Two thin formed covers meet round the hub of a crop spraying drone. Spray mist and rinsing water must not enter where they meet between two arms.

- Both covers are 2 mm thick and their rims face each other across a nominal gap of 2 mm. They are flexible, and screws near the arms pull them together.
- Datum: hub centre, first arm along x, next arm at 60 degrees. The rims' outer line runs through (196, 25.5), (196, 37), (184, 45), (131, 137), (130, 151) and (120, 157) mm, with corners rounded to 8 mm.
- At both ends it meets the seal round an arm.
- The upper cover comes off for service; the piece must stay on the lower one.
- 1,200 a year.

Thin covers cannot press hard, so the seal has to be soft and thicker than its gap. I use closed-cell foam 4 mm thick for the nominal 2 mm. Where the rims bow apart it still has thickness to spare, and closed cells do not soak up spray.

The strip is 4 mm wide against rims of 2 mm. It stands 0.5 mm outside the rim line and 3.5 mm inside it, so a cover that sits a little off still lands on foam.

A straight strip would have to be bent round four corners by hand and would buckle there. I cut the strip to the rim's own outline instead, with a steel-rule die from sheet. It is then glued to the lower rim without stretching. Its ends are cut at the edges of the arm openings, where the arm seals take over.

CAD program (FreeCAD, mm):

```python
"""Side seal."""

import math

import FreeCAD as App
import Part
from FreeCAD import Vector

SHELL_LOBE = [(184, 45), (196, 37)]  # half of the rim at an arm
LOBE_BLEND = 8
NOTCH = 51
SEAL_W, SEAL_T = 4, 4  # seals and collars are soft enough for the thin shells to squeeze them


def turned(point, degrees):
    """A point of the plan, turned about the origin."""
    c, s = math.cos(math.radians(degrees)), math.sin(math.radians(degrees))
    return (point[0] * c - point[1] * s, point[0] * s + point[1] * c)


def outline(points, inset=0, blend=0):
    """The edges from the second point to the last but one, set in and with their corners blended."""
    points = [Vector(x, y, 0) for x, y in points]
    corners = []
    for a, b, c in zip(points, points[1:], points[2:]):
        u, v = (b - a).normalize(), (c - b).normalize()
        corners.append(b + Vector(-u.y - v.y, u.x + v.x, 0) * (inset / (1 + u.dot(v))))

    edges = []
    start = corners[0]
    for a, b, c in zip(corners, corners[1:], corners[2:]):
        u, v = (b - a).normalize(), (c - b).normalize()
        half_turn = u.getAngle(v) / 2
        reach = blend * math.tan(half_turn)
        p, q = b - u * reach, b + v * reach
        middle = b + (v - u).normalize() * (blend * (1 / math.cos(half_turn) - 1))
        edges.append(Part.LineSegment(start, p).toShape())
        edges.append(Part.Arc(p, middle, q).toShape())
        start = q
    edges.append(Part.LineSegment(start, corners[-1]).toShape())
    return edges


angle = 30

# the rim from the notch at one arm to the notch at the next
rim_x = SHELL_LOBE[-1][0]
half = [(rim_x, 0), (rim_x, NOTCH / 2)] + SHELL_LOBE[::-1]
rim = [turned(p, angle - 30) for p in half] + [turned((x, -y), angle + 30) for x, y in half[::-1]]

outer = outline(rim, -0.5, LOBE_BLEND + 0.5)
inner = outline(rim, SEAL_W - 0.5, LOBE_BLEND - (SEAL_W - 0.5))
ends = [
    Part.LineSegment(outer[i].Vertexes[i].Point, inner[i].Vertexes[i].Point).toShape()
    for i in (0, -1)
]
band = Part.Face(Part.Wire(Part.sortEdges(outer + inner + ends)[0]))
seal = band.extrude(Vector(0, 0, SEAL_T))

result = seal
Part.show(result)
```
